- Job: close the encoder well at the rear of a servo motor, and come off easily for repairs.
- It rests on four bare metal stops, 5.5 mm across, in one plane. From the motor's axis they stand at (±29.5, 46.7) and (±47.3, −28.5), each with an M3 thread.
- A foam gasket lies between the stops. Its outer edge reaches 52.4 mm to each side, 54.5 up and 53.6 down, and needs cover all round.
- The casting behind it reaches 53.3 mm to each side, 56.8 up and 55.3 down; the lid should stay within these limits.
- The encoder ends 2.7 mm below the plane of the stops.
- The lid must be earthed through its screws and stops, and carry a 60 × 40 mm rating label.
- Loads: the foam's push and knocks in handling. Dust, about 108 °C.
- Yearly need: 5,000.

The encoder stays 2.7 mm clear, so the lid can be flat and needs no forming. It is 1.5 mm DC01 sheet, with outline and holes cut in one stroke, then painted. Steel is stiffer than aluminium of the same thickness, which matters with only four screws pressing on foam.

The outline follows the gasket's outer edge, with sloping shoulders, and stays within the casting's width and height. At the two lower shoulders it overhangs the casting by about 1.2 mm. Its corners are rounded to 4 and 5 mm, so none is left sharp for the fitter's hands.

The four 3.4 mm holes clear M3 screws. Paint is kept off round them underneath, so that the stops touch bare steel, and on top the toothed washers under the heads cut through it. Both earth the lid. The middle stays plain for the label.

CAD program (CadQuery, mm):

```python
"""Lid."""

import cadquery as cq

M3_CLEAR = 3.4
LID = [(34.2, 54.5, 4), (34.2, 41, 4), (52.4, 21, 5), (52.4, -33.3, 4), (41.5, -33.5, 4), (22, -53.6, 4)]
LID_T = 1.5
LID_SCREWS = [(29.5, 46.7), (47.3, -28.5)]


def both_sides(half):
    return [*half, *((-x, *rest) for x, *rest in reversed(half))]


def rounded(corners, thickness):
    """A plate through corners (x, y, radius)."""
    plate = cq.Workplane("XY").polyline([(x, y) for x, y, r in corners]).close().extrude(thickness)
    for x, y, r in corners:
        plate = plate.edges(cq.selectors.NearestToPointSelector((x, y, thickness / 2))).fillet(r)
    return plate


lid = (
    rounded(both_sides(LID), LID_T)
    .faces(">Z")
    .workplane(origin=(0, 0, 0))
    .pushPoints(both_sides(LID_SCREWS))
    .hole(M3_CLEAR)
)

result = lid
```
